Datum: foot plane and vertical axis, x forward, y left, z up; mm.
- Fixed foot of a heavy robot arm.
- Below: M24 threads at (±465, ±105) and (±105, ±465); 20 mm pins at (0, ±465), 40 high, the one at y −465 a diamond pin relieved along y.
- Above, z 330: gear unit with sixteen M16 threads on a 330 circle and a 240 spigot, 8 long. A 100 mm cable tube is pressed in from z 320.
- Round it: sheet cover, inside radius 412, from z 64.
- Rear, x −435: boxes centred at (y −100, z 298) and (y 115, z 230) with 110 × 84 openings; a sliding stop on two M16 at y ±60, z 402; M16 × 1.5 air and oil unions.
- Energy absorbers push outward with 170 kN at y ±218, z 465, x −448.
- Zeroing gauge M12 × 1.5 at (−492, 155), seat z 490.
- Tilting moment 40 kN m at rest, 60 at peak; twist 33 kN m.
- 600 a year.

The moment enters on a 330 mm bolt circle and leaves at bolts 930 mm apart. A cone joins the two directly, so the body is a conical shell about 24 mm thick under a 42 mm deck. At the 60 kN m peak, the two far bolts share 60 / 0.93 = 65 kN.

Ductile iron, sand-cast, gives cone, feet and rear pedestal in one piece and tolerates the stop's shock. Four feet, 49 mm thick, carry bosses that rise to 52 mm, so only small washer seats need machining on top. Each foot is pocketed down to 28 mm in the middle, where two of them take the pins.

The pedestal is hollow and open toward the cone, which lets cables run from both boxes to the centre. Two horns, 50 mm thick, rise from it behind the absorbers, and a cast strip ties them together. The deck is bored for spigot and tube in line, and the M16 screws enter from below.

CAD program (CadQuery, mm):

```python
"""Base."""

import math
import cadquery as cq

PITCH = {6: 1, 8: 1.25, 16: 2}
TAP_DRILL = {6: 5, 8: 6.8, 16: 14}
CLEARANCE = {8: 9, 16: 17.5, 24: 25}
SEAT_LEAD = (1, math.sqrt(3))  # height and length of the lead-ins that seals pass: 30 degrees in a bore
SKIN, SPOT_FACE = 2, 30  # a machined seat lies so far above or below the cast skin round it; the spot face of an M16 head
FINE_PITCH = 1.5
POINT = 0.3  # length of a 118 degree drill point, in diameters


def along_x(x=0, y=0, z=0, way=1):
    return cq.Workplane(cq.Plane((x, y, z), (0, 1, 0), (way, 0, 0)))


def at_height(z):
    return cq.Workplane("XY", origin=(0, 0, z))


def polar(r, angle):
    return r * math.cos(math.radians(angle)), r * math.sin(math.radians(angle))


def grid(width, height):
    return [(i * width / 2, j * height / 2) for i, j in ((1, 1), (-1, 1), (-1, -1), (1, -1))]


def outline(at, points):
    """A closed wire through corners (x, y) or (x, y, radius)."""
    path = at
    for k, (x, y, *radius) in enumerate(points):
        here = start = cq.Vector(x, y)
        if radius:
            back, on = [(cq.Vector(*points[i % len(points)][:2]) - here).normalized() for i in (k - 1, k + 1)]
            half = math.acos(back.dot(on)) / 2
            reach = radius[0] / math.tan(half)
            start, end = here + back * reach, here + on * reach
            middle = here + (back + on).normalized() * (radius[0] * (1 / math.sin(half) - 1))
        path = path.lineTo(start.x, start.y) if k else path.moveTo(start.x, start.y)
        if radius:
            path = path.threePointArc(middle.toTuple(), end.toTuple())
    return path.close()


def racetrack(at, x0, r0, x1, r1):
    """The wire that wraps a circle r0 at x0 and a circle r1 at x1."""
    slant = math.degrees(math.acos((r0 - r1) / (x1 - x0)))
    (ax, ay), (bx, by) = polar(r0, slant), polar(r1, slant)
    return (
        at.moveTo(x0 + ax, ay)
        .lineTo(x1 + bx, by)
        .threePointArc((x1 + r1, 0), (x1 + bx, -by))
        .lineTo(x0 + ax, -ay)
        .threePointArc((x0 - r0, 0), (x0 + ax, ay))
        .close()
    )


def seat(d, depth, z):
    """A bore below the height z, with its lead-in."""
    r, (lead, long) = d / 2, SEAT_LEAD
    profile = [(0, -depth), (r, -depth), (r, -long), (r + lead, 0), (r + lead, 0.5), (0, 0.5)]
    return cq.Workplane("XZ", origin=(0, 0, z)).polyline(profile).close().revolve(360, (0, 0), (0, 1))


def tapped(at, spots, size, depth, fine=False):
    """Threaded holes below the workplane, each with its tap drill."""
    d, pitch = (size - FINE_PITCH, FINE_PITCH) if fine else (TAP_DRILL[size], PITCH[size])
    full = depth + 2 * pitch
    profile = [(0, 0), (size / 2, 0), (size / 2, -depth), (d / 2, -depth), (d / 2, -full), (0, -full - POINT * d)]
    hole = cq.Workplane("XZ").polyline(profile).close().revolve(360, (0, 0), (0, 1)).val()
    return at.pushPoints(spots).eachpoint(lambda loc: hole.moved(loc), True)


def threads(at, spots, size, length, grip):
    """Threaded holes for screws; grip is what they clamp."""
    return tapped(at, spots, size, length - grip + 2 * PITCH[size])


PLUG_THREAD = 16
ZERO_GAP = 5
ZERO_THICK = 15
ZERO_THREAD = 12
NOTCH_BOSS = 22
A1_UNIT_FACE, A1_UNIT_SPIGOT = 180, 240
CARRIER_SCREWS, CARRIER_CIRCLE, CARRIER_FIRST, CARRIER_GRIP = 16, 330, 11.25, 40
PAD_HIGH = 52
FOOT_BOLTS = grid(930, 210) + grid(210, 930)
FOOT_PINS = [(0, 465), (0, -465)]
DECK = 330
A1_FACE = DECK + A1_UNIT_FACE
DRUM_R = 412
DRUM_THICK = 2
DRUM_FROM = 64
BLOCK_BACK, BLOCK_HALF, BLOCK_TOP = -435, 235, 430
TUBE_D = 100
BOX_WALL = 6
MOTOR_BOX, DATA_BOX = (-100, 298), (115, 230)  # the foot bolt under the data box can be drawn
BOX_WINDOW = (110, 84)
BOX_SCREWS = grid(150, 60)
STOP_THICK = 25
STOP_PLAY = 1
STOP_TRAVEL = 90
STOP_SPAN = 120
STOP_SHOULDER = 28
A1_BUFFER = (50, 30, 100)
HORN_FROM, HORN_TO, HORN_THICK = 450, 480, 50
HORN_Y, HORN_X = STOP_SHOULDER + STOP_TRAVEL + A1_BUFFER[2], BLOCK_BACK - (STOP_THICK + STOP_PLAY) / 2
A1_ZERO = (-492, 155)
DRUM_SCREW_AT = [(8, 78), (75, 78), (141, 120), (141, 400)]  # angle from the front, height
A1_DRAIN, AIR_INLET = (0, 68), (-60, 125)
DRAIN_OUTLET = (10, 100)  # a hose leads the oil of A1 out here
FOOT_BOSS, PIN_FLOOR = 50, 28

# Pedestal with its deck and drum rim
bearing = DECK - CARRIER_GRIP
under, rim = bearing - SKIN, DRUM_R - 0.1
base = outline(
    cq.Workplane("XZ"),
    [
        (0, under), (189, under, 10), (335, 30, 20), (335, 6), (488, 6), (486, 34, 8),
        (DRUM_R + 4, DRUM_FROM - 4), (rim, DRUM_FROM - 4), (rim, 92, 4),
        (DRUM_R - 22, 92, 4), (DRUM_R - 24, 52, 8), (350, 52, 8),
        (214, under + 4, 20), (212, DECK), (0, DECK),
    ],
).revolve(360, (0, 0), (0, 1))

# Feet
for angle in range(0, 360, 90):
    foot = cq.Workplane("XY").transformed(rotate=(0, 0, angle))
    base = base.union(outline(foot, [(420, -160), (525, -150, 20), (525, 150, 20), (420, 160)]).extrude(PAD_HIGH - 3))
    floor = cq.Workplane("XY").transformed(rotate=(0, 0, angle), offset=(0, 0, PIN_FLOOR))
    base = base.cut(racetrack(floor, FOOT_PINS[0][1], 30, 540, 36).extrude(PAD_HIGH + 10 - PIN_FLOOR))
for spot in FOOT_BOLTS:
    base = base.union(at_height(PAD_HIGH - 10).center(*spot).circle(FOOT_BOSS / 2).extrude(10))

# Drum posts
for side in (1, -1):
    inner = DRUM_R - 26
    start, end = sorted((side * 138, side * 147))
    middle = (start + end) / 2
    base = base.union(
        at_height(60)
        .moveTo(*polar(rim, start))
        .threePointArc(polar(rim, middle), polar(rim, end))
        .lineTo(*polar(inner, end))
        .threePointArc(polar(inner, middle), polar(inner, start))
        .close()
        .extrude(BLOCK_TOP - 4 - 60)
    )

# Connection block
base = base.union(
    outline(
        at_height(40),
        [
            (-300, BLOCK_HALF), (BLOCK_BACK, BLOCK_HALF, 16), (BLOCK_BACK, -BLOCK_HALF, 16), (-300, -BLOCK_HALF),
            (-300, 20 - BLOCK_HALF), (BLOCK_BACK + 22, 20 - BLOCK_HALF, 8),
            (BLOCK_BACK + 22, BLOCK_HALF - 20, 8), (-300, BLOCK_HALF - 20),
        ],
    ).extrude(BLOCK_TOP - 40)
)
base = base.union(
    outline(
        at_height(BLOCK_TOP - 18),
        [(-330, BLOCK_HALF - 10), (BLOCK_BACK + 10, BLOCK_HALF - 10), (BLOCK_BACK + 10, 10 - BLOCK_HALF), (-330, 10 - BLOCK_HALF)],
    ).extrude(18)
)
# backs the trailing stop and ties the horns
base = base.union(
    at_height(BLOCK_TOP - 2).center(BLOCK_BACK + 8, 0).rect(16, 2 * HORN_Y + 2).extrude(HORN_FROM - 3 - (BLOCK_TOP - 2))
)

# Horns
tip = HORN_X - A1_BUFFER[0] / 2
for y in (HORN_Y + HORN_THICK, -HORN_Y):
    base = base.union(
        outline(
            cq.Workplane("XZ", origin=(0, y, 0)),
            [
                (-362, BLOCK_TOP - 50, 20), (-362, HORN_TO, 30), (tip, HORN_TO, 3),
                (tip, HORN_FROM, 3), (BLOCK_BACK, HORN_FROM), (BLOCK_BACK, BLOCK_TOP - 100, 10),
            ],
        ).extrude(HORN_THICK)
    )

# A cast ear for the zero cartridge. Its skin stands back from the notch, and the hexagon bears on a machined boss.
post = (HORN_X - 8, HORN_Y + HORN_THICK / 2)
base = base.union(
    at_height(HORN_TO - 2)
    .center(*post)
    .rect(22, 30)
    .extrude(A1_FACE - ZERO_GAP - 2 * SKIN - (HORN_TO - 2))
    .edges("|Z")
    .fillet(4)
)
ear_foot = A1_FACE - ZERO_GAP - ZERO_THICK
x, y = post[0] - A1_ZERO[0], post[1] - A1_ZERO[1]
ear = cq.Workplane(cq.Plane((*A1_ZERO, ear_foot + SKIN), (x, y, 0), (0, 0, 1)))
base = base.union(racetrack(ear, 0, 15, math.hypot(x, y), 21).extrude(ZERO_THICK - 2 * SKIN))
base = base.union(at_height(ear_foot).center(*A1_ZERO).circle(NOTCH_BOSS / 2).extrude(SKIN))

# the rating plate is stuck to it
name_land = (
    cq.Workplane("XY")
    .box(56, 110, 10)
    .edges("|Z")
    .fillet(4)
    .translate((0, 0, -5))
    .rotate((0, 0, 0), (0, 1, 0), 20)
    .translate((452, 0, 49))
    .rotate((0, 0, 0), (0, 0, 1), 137)
)
base = base.union(name_land)

# the harness leaves the pedestal here
base = base.cut(cq.Workplane("XY").box(220, 290, 170).edges("|X").fillet(50).translate((-230, 0, 180)))
for y, z in (MOTOR_BOX, DATA_BOX):
    base = base.cut(cq.Workplane("XY").box(24, *BOX_WINDOW).edges("|X").fillet(20).translate((BLOCK_BACK + 11, y, z)))

base = base.cut(seat(A1_UNIT_SPIGOT, 10, DECK))
base = base.cut(seat(TUBE_D, 35, DECK - 10))

# Deck screws and drain, with flat seats cut through the skin of the casting
carrier_spots = (CARRIER_CIRCLE / 2, CARRIER_FIRST, 360, CARRIER_SCREWS)
base = base.cut(at_height(under).polarArray(*carrier_spots).circle(SPOT_FACE / 2).extrude(SKIN))
base = base.cut(at_height(under).center(*A1_DRAIN).circle(SPOT_FACE / 2).extrude(SKIN))
base = base.cut(at_height(bearing).polarArray(*carrier_spots).circle(CLEARANCE[16] / 2).extrude(CARRIER_GRIP + 1))
drain = cq.Workplane(cq.Plane((*A1_DRAIN, bearing), (1, 0, 0), (0, 0, -1)))
base = base.cut(tapped(drain, [(0, 0)], PLUG_THREAD, 34, fine=True))

# Foot bolts and pins
base = base.cut(at_height(PAD_HIGH).pushPoints(FOOT_BOLTS).circle(CLEARANCE[24] / 2).extrude(-PAD_HIGH - 1))
base = base.cut(at_height(PIN_FLOOR).pushPoints(FOOT_PINS).circle(10).extrude(-PIN_FLOOR - 1))

# Stop screws, earth screws and ports
base = base.cut(tapped(along_x(BLOCK_BACK, 0, 402, -1), [(-STOP_SPAN / 2, 0), (STOP_SPAN / 2, 0)], 16, 27))
side_earth = cq.Workplane(cq.Plane((BLOCK_BACK + 35, BLOCK_HALF, 240), (0, 0, 1), (0, 1, 0)))
for at in (along_x(BLOCK_BACK, -100, 190, -1), side_earth):
    base = base.cut(threads(at, [(0, 0)], 8, 12, 2))
for port in (AIR_INLET, DRAIN_OUTLET):
    base = base.cut(tapped(along_x(BLOCK_BACK, *port, -1), [(0, 0)], PLUG_THREAD, 26, fine=True))

# Zero cartridge and horn screws
base = base.cut(at_height(ear_foot).center(*A1_ZERO).circle(ZERO_THREAD / 2).extrude(ZERO_THICK + 3))
base = base.cut(
    cq.Workplane("XZ")
    .center(HORN_X, (HORN_FROM + HORN_TO) / 2)
    .circle(CLEARANCE[8] / 2)
    .extrude(HORN_Y + HORN_THICK + 1, both=True)
)

# Drum and box screws
for side in (1, -1):
    for angle, z in DRUM_SCREW_AT:
        face = cq.Workplane(cq.Plane((*polar(DRUM_R, side * angle), z), (0, 0, 1), (*polar(1, side * angle), 0)))
        base = base.cut(threads(face, [(0, 0)], 6, 12, DRUM_THICK))
for box in (MOTOR_BOX, DATA_BOX):
    base = base.cut(threads(along_x(BLOCK_BACK, *box, -1), BOX_SCREWS, 6, 20, BOX_WALL))

result = base
```
